- Holds the servo that raises a hood on a drone's boom, and the far-side pivot of the servo's two-cheeked rocker.
- Datum: rocker pivot axis, across the boom, at the boom's centreline. "Aft" means toward the wing, and "port" to the left as one looks away from it.
- Keel below: flat, 25 mm wide, top 12 mm under the datum. Two M3 screws come up through it, 15 mm ahead and 35 mm aft.
- Servo: body 20 mm high, from 10.1 mm ahead to 30.3 mm aft, and from 18 mm to starboard to 19.5 mm to port. Its ears bear on a face 9.5 mm to port, with screws 14.65 mm ahead and 34.85 mm aft.
- Rocker: cheeks' inner faces 24 mm either side. The starboard one turns on a fixed 4 mm pin.
- Load: 3.2 N m at stall; through the rocker's 40 mm arms, 40 N on the pin and 40 N on the servo's output.
- 400 a year.

Stall torque reaches the frame as a pair of forces at the ear screws: 3.2 N m over 49.5 mm is 65 N. The servo's output adds 40 N, of which the front screw, the nearer one, takes 28 N: 93 N in all. The pin adds 40 N on its own side. Nylon can carry these loads, and sintering joins posts, wall and threaded seats in one piece without a tool.

A 1.8 mm floor lies on the keel and passes just under the servo. Two posts, the rear one 8 mm thick, rise in front of and behind its body with 0.2 mm of play, and take the ear screws in 2.3 mm pilot holes.

On the starboard side a 5.2 mm wall holds the bonded pin, in line with the servo's output. With the cheek's overhang, the pin presses on it with up to 11 MPa, about a quarter of the nylon's strength. The wall stops 0.3 mm short of the rocker's cheek.

On the 1.8 mm floor alone, the wall's footing would be too weak. The pin's 40 N acts 13 mm outside the keel's edge: 520 N mm, which over some 26 mm of floor is 37 MPa, about three quarters of the nylon's strength. The floor would give about 1 mm, and the wall would lean onto the cheek. So the wall runs forward to 19.5 mm ahead of the pin, level with the front post's front face, and that post runs to starboard at its full 18 mm height to meet it. In the post's section, 9.2 by 18 mm, the 520 N mm is 1 MPa, and the twist from the pin, 15 mm behind the post's middle, is 2 MPa. The wall leans under 0.1 mm: 40 N, 4.4 mm outside its middle, twists the 10 mm between post and pin by 0.004 rad, or 0.04 mm at the top edge.

The keel screws need threads that last, so metal inserts are fitted from below, the front one in its post and the rear one in an 8 mm boss.

The part in build123d (millimetres):

```python
"""Servo frame."""

from functools import cache
from build123d import *

PLAY = 0.3  # of a pin or bearing in a printed or extruded hole
CLEAR = {3: 3.4, 4: 4.5, 5: 5.5, 6: 6.6, 8: 8.4}  # clearance holes for M3 to M8 screws
INSERT_D, INSERT_L = 4, 4  # heat-set insert M3
PILOT = 2.3  # for a 2.9 tapping screw
BOX = 25
KEEL_TOP = -25
ROCKER_Z = -13
ROCKER_HALF = 24
PIVOT = 4
HOOD_SERVO_X, HOOD_SERVO_W, HOOD_SERVO_EARS, HOOD_SERVO_FACE = (-30.3, 10.1), 20, (-34.85, 14.65), 9.5
SERVO_FRAME_SCREWS = (-15, 35)
INSERT_BOSS = 8
OVER = Rot(0, 180, 0)  # upside down, y kept
TO_STARBOARD = Location(Plane((0, 0, 0), (0, 1, 0), (-1, 0, 0)))
UP, DOWN = (Align.CENTER, Align.CENTER, Align.MIN), (Align.CENTER, Align.CENTER, Align.MAX)


def hole(places, d, depth, above=0.0):
    """Holes that go down from each place."""
    with Locations(*[(p if isinstance(p, Location) else Pos(*p)) * Pos(0, 0, above) for p in places]):
        Cylinder(d / 2, depth + above, align=DOWN, mode=Mode.SUBTRACT)


def insert_seat(places):
    """Seats for heat-set inserts, with room for the screw's tip."""
    hole(places, INSERT_D, INSERT_L)
    hole(places, CLEAR[3], INSERT_L + 3)


def boss(places, d, height):
    with Locations(*places):
        Cylinder(d / 2, height, align=UP)


def block(x, y, z, mode=Mode.ADD):
    """A box between two values on each axis."""
    with Locations((sum(x) / 2, sum(y) / 2, sum(z) / 2)):
        Box(abs(x[1] - x[0]), abs(y[1] - y[0]), abs(z[1] - z[0]), mode=mode)


HOOD_SERVO = Location(Plane((HOOD_SERVO_FACE, 0, 0), (0, -1, 0), (1, 0, 0)))  # from the rocker's pivot


@cache
def make_servo_frame():
    floor = KEEL_TOP - ROCKER_Z
    with BuildPart() as frame:
        block((0.3 - ROCKER_HALF, BOX / 2), (-19.5, 39.5), (floor, -HOOD_SERVO_W / 2 - 0.2))
        block((0.3 - ROCKER_HALF, HOOD_SERVO_FACE), (-19.5, -HOOD_SERVO_X[1] - 0.2), (floor, 6))  # the front post carries the pin's wall
        block((HOOD_SERVO_FACE - 8, HOOD_SERVO_FACE), (0.2 - HOOD_SERVO_X[0], 39.5), (floor, 6))
        block((0.3 - ROCKER_HALF, -18.5), (-19.5, 7), (floor, 6))
        boss([(0, SERVO_FRAME_SCREWS[1], floor)], INSERT_BOSS, INSERT_BOSS)  # the front insert sits in the post
        insert_seat([Pos(0, y, floor) * OVER for y in SERVO_FRAME_SCREWS])
        hole([HOOD_SERVO * Pos(x, 0, 0) for x in HOOD_SERVO_EARS], PILOT, 8)
        hole([Pos(-ROCKER_HALF, 0, 0) * TO_STARBOARD], PIVOT + PLAY, 5.5)
    return frame.part


result = make_servo_frame()
```
